A truck's bonding strap is screwed to the side of an aluminium motor shield, but a cast rib next to the screw is in the strap's way.

- The screw is an M8 x 25, tightened to 22 N m into a flat seat 18 mm wide.
- On the seat lies a serrated washer, 15 mm across and 0.8 mm thick.
- The rib ends 16 mm from the screw's axis and rises 11.5 mm above the seat. The strap's lug, 2 mm thick, must lie clear above it.
- At least 8 mm of the screw must stay in the aluminium.
- The part belongs to the earth path and has to conduct.
- Damp air and some road dirt. Quantity: 400 a year.

The lug has to sit more than 11.5 mm above the seat, and the washer gives 0.8 mm of that. The screw sets the other limit: 25 − 8 − 2 − 0.8 = 14.2 mm. A length of 13.5 mm lifts the lug to 14.3 mm, 2.8 mm over the rib, and leaves 8.7 mm of thread engaged.

A round sleeve, 14 mm across, fits the seat and nearly covers the washer. The hole is 9 mm. At 22 N m the screw pulls with about 14 kN, which puts some 200 MPa on the chamfered ends. Steel takes that, while soft aluminium would settle and loosen the earth.

It is turned from free-cutting bar. Zinc plating keeps the contact faces conducting, which paint would not.

CAD program (CadQuery, mm):

```python
"""Earth spacer."""

import cadquery as cq

LEAD = 0.5  # lead-in chamfer
CLEAR = {4: 4.5, 6: 6.6, 8: 9, 10: 11, 12: 13}
EARTH_SPACER = (14, 13.5)

spacer = (
    cq.Workplane("XY")
    .circle(EARTH_SPACER[0] / 2)
    .extrude(EARTH_SPACER[1])
    .edges("%CIRCLE")
    .chamfer(LEAD)
    .faces(">Z")
    .workplane()
    .hole(CLEAR[8])
)

result = spacer
```
